A butterfly damper shuts an oven's exhaust pipe while the oven heats. I need its upright spindle, which turns by 90° at 45° a second.

Heights count from the pipe's axis. The pipe has a bore of 97.4 mm and a 0.8 mm wall, with a 3.2 mm bearing hole at the bottom and a 5.2 mm one at the top. The spindle is dropped in from above and must carry its own weight on the pipe.

The disc, 96 mm across and 0.8 thick, is then fitted from the chamber side with two M2.5 screws, 20 mm above and below the axis. Its rear face must lie 2 mm in front of the spindle's axis, where it meets a stop pin.

A loose ceramic coupling sits on top, its lower end at 77 mm. It has a slot 3.2 mm wide and 5.2 long, parallel to the disc, and needs 6 mm of engagement. The motor gives at most 0.034 N m; suction is 30 Pa. Expect 280 °C and flux. 2,000 a year.

Loads are small: 30 Pa on the disc's 0.0072 m² is 0.2 N. The interfaces shape this part. I turn it from stainless 304, which stands hot flux, then mill the flats and tap the holes.

The shaft is 5 mm thick, so it drops through the upper hole with 0.2 mm of play. At its foot a 3 mm pivot, 4 mm long, enters the lower hole, and the shoulder above it stands on the pipe's inner wall. The pivot's end is chamfered to find its hole.

A flat 2 mm from the axis seats the disc and puts its rear face level with the stop pin. It runs from the shoulder to 48.45 mm above the pipe's axis, just below the upper hole, so the shaft is fully round where it bears. Two M2.5 threads go right through, with 1.25 mm of steel beside each at the shaft's axis.

The top 6 mm is milled to a tang 3 mm thick, parallel to the disc's seat. It fits the coupling's slot loosely, and the coupling rests on its shoulders.

The part in FreeCAD (millimetres):

```python
"""Damper spindle. It stands on its shoulder in the spigot, whose axis lies at z = 0."""

import FreeCAD as App
import Part
from FreeCAD import Vector

SIDES = (1, -1)
LINER_T = 0.8
AIR_Z = 108
SPIGOT_D = 99
DAMPER_PITCH = 40
SPINDLE_D, SPINDLE_FLAT, SPINDLE_PLAY = 5, 2, 0.2  # the disc lies so far before the axis
PIVOT_D, PIVOT_L = 3, 4
TANG_T, TANG_L = 3, 6  # the two flats on the spindle, and on the motor's shaft
COUPLING_Z = 185
SPINDLE_LOW, SPINDLE_HIGH = 0.05 + LINER_T - SPIGOT_D / 2, COUPLING_Z + TANG_L - AIR_Z  # shoulder and top, from the spigot's axis
HUB_CHAMFER = 0.3

DAMPER_SEATS = [Vector(0, -SPINDLE_FLAT, s * DAMPER_PITCH / 2) for s in SIDES]


def pierce(shape, seats, d, depth):
    return shape.cut([Part.makeCylinder(d / 2, depth, at, Vector(0, 1, 0)) for at in seats])


def tang(shaft, top):
    """Two flats on the end of the shaft."""
    return shaft.cut([
        Part.makeBox(2 * SPINDLE_D, SPINDLE_D, TANG_L,
                     Vector(-SPINDLE_D, s * (TANG_T + SPINDLE_D) / 2 - SPINDLE_D / 2, top - TANG_L))
        for s in SIDES
    ])


pivot_low = SPINDLE_LOW - PIVOT_L
spindle = Part.makeCylinder(SPINDLE_D / 2, SPINDLE_HIGH - SPINDLE_LOW, Vector(0, 0, SPINDLE_LOW))
spindle = spindle.fuse(Part.makeCylinder(PIVOT_D / 2, PIVOT_L, Vector(0, 0, pivot_low))).removeSplitter()
spindle = spindle.makeChamfer(HUB_CHAMFER, [e for e in spindle.Edges if abs(e.CenterOfMass.z - pivot_low) < 1e-4])

# the disc's seat
spindle = spindle.cut(Part.makeBox(2 * SPINDLE_D, SPINDLE_D, -2 * SPINDLE_LOW - SPINDLE_PLAY,
                                   Vector(-SPINDLE_D, -SPINDLE_FLAT - SPINDLE_D, SPINDLE_LOW)))
spindle = tang(spindle, SPINDLE_HIGH)
spindle = pierce(spindle, DAMPER_SEATS, 2.5, SPINDLE_D)  # M2.5

result = spindle.removeSplitter()
Part.show(result)
```
